- Job: the gloss black face of a round robot vacuum cleaner, between its rim and the ring round its lid.
- Datum: the body's vertical axis and the flat deck that carries the panel.
- Outside: a round recess of 139.15 mm radius. Its rim stands 2.5 mm above the deck behind the axis, 3.2 where three raised pads meet it, and 2.1 ahead of the axis; the panel should end about level with the plain rim.
- Inside: a ring of 101.5 mm outer radius, centred 6 mm behind the axis.
- Front: a control panel bounded by an arc of 156.85 mm radius, centred 232 mm ahead of the axis. Its face is 4.5 mm above the deck; the two faces should run on.
- Fixing: glued to the deck.
- Load: a thumb, 50 N, anywhere.
- Indoors, wiped with a damp cloth.
- 100,000 a year.

The neighbours leave a C-shaped band, open at the front. I follow them with 0.15 mm of play at recess and ring, and 0.3 at the control panel. The face is flat at 4.5 mm and falls over the outer part to meet the rear rim at 2.5.

Injection-moulded ABS gives the gloss straight from the tool. A solid panel would sink and cool slowly, so it is a 2 mm face on a 1.6 mm skirt with 1 degree of draft, open below. Everything draws straight up and down.

At the sides the face would span 34 mm between its skirts. A 1.2 mm rib at 121 mm radius stands on the deck and halves the span, which cuts the bending under a thumb to about a quarter. At 2.4 mm deep, straight sides would drag on the tool, so each side of the rib has 1 degree of draft too, which narrows its foot to 1.1 mm. The gate sits at the rear on the skirt's foot, where the recess hides it.

CAD program (CadQuery, mm):

```python
"""Top panel. z is measured from the floor, so the deck lies at z = 74.5; +y is ahead."""

import math

import cadquery as cq

WALL, THIN = 2.0, 1.6
DRAFT = 1.0
PLAY = 0.15
PANEL_R, RIM_Z, TOP_Z, DECK_Z = 139.0, 77.0, 79.0, 74.5
CROWN_R, CROWN_BLEND = 122.0, 100.0
RING_Y = -6.0
RING_R = 101.5
LENS_Y, LENS_R = 232.0, 157.0


def disc(d, wide, narrow, y=0, draft=DRAFT):
    """A disc from the level wide to the level narrow, losing size by the draft; its seam lies at the front."""
    r = d / 2
    end_r = r - abs(narrow - wide) * math.tan(math.radians(draft))
    return (
        cq.Workplane("YZ", origin=(0, y, 0))
        .polyline([(0, wide), (r, wide), (end_r, narrow), (0, narrow)])
        .close()
        .revolve(360, (0, 0, 0), (0, 1, 0))
    )


def crown(drop):
    top = TOP_Z - drop
    fall = TOP_Z - RIM_Z + 0.1
    slope = math.atan2(fall, PANEL_R + 1 - CROWN_R)
    blend = CROWN_BLEND * math.tan(slope / 2)
    return (
        cq.Workplane("YZ")
        .moveTo(0, DECK_Z - 1)
        .lineTo(0, top)
        .lineTo(CROWN_R - blend, top)
        .tangentArcPoint((CROWN_R + blend * math.cos(slope), top - blend * math.sin(slope)), relative=False)
        .lineTo(PANEL_R + 1, top - fall)
        .lineTo(PANEL_R + 1, DECK_Z - 1)
        .close()
        .revolve(360, (0, 0, 0), (0, 1, 0))
    )


def panel_plan(inset, wide, narrow):
    return (
        disc(2 * (PANEL_R - inset), wide, narrow)
        .cut(disc(2 * (RING_R + PLAY + inset), wide, narrow, RING_Y, -DRAFT))
        .cut(disc(2 * (LENS_R + PLAY + inset), wide, narrow, LENS_Y, -DRAFT))
    )


def crowned(plan):
    """A crowned panel on a low skirt."""
    outside = plan(0, DECK_Z, TOP_Z + 1).intersect(crown(0))
    inside = plan(THIN, DECK_Z, TOP_Z).intersect(crown(WALL))
    return outside.cut(inside)


# a rib that bears on the deck, narrowing toward its foot
rib = (
    disc(243.2, TOP_Z - 1, DECK_Z)
    .cut(disc(240.8, TOP_Z - 1, DECK_Z, draft=-DRAFT))
    .intersect(panel_plan(THIN - 0.5, TOP_Z - 1, DECK_Z))
)

result = crowned(panel_plan).union(rib)
```
